Eight motor leads, 6 mm each, run back from a robot's elbow between its motors. They need holding at two places. Measure x backward from the elbow's axis, along a machined face on the housing.

The face is 24 mm high, starts at x = 26 behind a 3 mm step in the casting, ends at x = 58, and has M4 threads at x = 36 and 50. The leads are held in two bought clamps, 44 x 14 x 18 mm high, each with two M4 screws 34 apart. The first is centred at x = 104 with its length along x, as its leads turn down there. The second is at x = 200 with its length upright, as its leads go straight on. A motor above leaves 26 mm over the line of the threads, and another arm passes 36 mm out from the face. A hand pulling with 20 N at the far clamp should move it less than 3 mm. Yearly need: 400.

Both clamps can stand on one plane, so a flat laser-cut strip is enough, with no bends. It is 22 mm wide and 180 long, and widens at the far end to 48 mm to take the upright clamp, so it reaches 24 mm up and stays below the motor.

Thickness is 4 mm. From the last screw to the far clamp is 150 mm, so 20 N bends it 20 × 150³ / (3 × 205,000 × 117) = 0.9 mm. At 2 mm it would be eight times that, over the limit. The 4 mm also holds 5.7 turns of M4, so the clamps screw into tapped holes and need no nuts behind, where a hand can't reach well.

With a clamp on it the bracket stands 22 mm out, 14 short of the passing arm. Mild steel, powder-coated.

CAD program (FreeCAD, mm):

```python
"""Lead bracket. Reaches back between the elbow's motors, and carries the clamps of their leads.

Drawn lying flat: x runs backward from the elbow's axis, y along the height of the housing's face, and z out from that face.
"""

import FreeCAD as App
import Part
from FreeCAD import Vector

CLEAR = {3: 3.4, 4: 4.5, 5: 5.5, 6: 6.6, 8: 9, 10: 11}  # ISO 273 medium


def top(x=0, y=0, z=0, angle=0):
    return App.Placement(Vector(x, y, z), App.Rotation(Vector(0, 0, 1), angle))


def spots(face, points):
    return [face.multVec(Vector(x, y, 0)) for x, y in points]


def drill(point, d, depth):
    return Part.makeCylinder(d / 2, depth + 1, point + Vector(0, 0, 1), Vector(0, 0, -1))


CLAMP_HOLES = [(-17, 0), (17, 0)]
BRACKET_START = 29
BRACKET_SCREWS = [(36, 0), (50, 0)]
BRACKET_WIDE, BRACKET_THICK, LEAD_CLAMP = 22, 4, (44, 14, 18)
LEAD_CLAMPS = [top(104, 0, BRACKET_THICK), top(200, 0, BRACKET_THICK, -90)]  # on the bracket: for the leads that turn down, and for those that go straight on
BRACKET_THREADS = [hole for face in LEAD_CLAMPS for hole in spots(face, CLAMP_HOLES)]

long = LEAD_CLAMPS[1].Base.x - BRACKET_START
foot_x, foot_y = LEAD_CLAMP[1] + 4, LEAD_CLAMP[0] + 4

bar = Part.makeBox(long, BRACKET_WIDE, BRACKET_THICK, Vector(BRACKET_START, -BRACKET_WIDE / 2, 0))
foot = Part.makeBox(foot_x, foot_y, BRACKET_THICK, Vector(BRACKET_START + long - foot_x / 2, -foot_y / 2, 0))
bracket = bar.fuse(foot).removeSplitter()

corners = [e for e in bracket.Edges if e.BoundBox.ZLength > BRACKET_THICK / 2]
bracket = bracket.makeFillet(4, corners)

holes = [drill(Vector(x, y, BRACKET_THICK), CLEAR[4], BRACKET_THICK + 1) for x, y in BRACKET_SCREWS]
holes += [drill(point, 4, BRACKET_THICK + 1) for point in BRACKET_THREADS]

result = bracket.cut(holes)
Part.show(result)
```
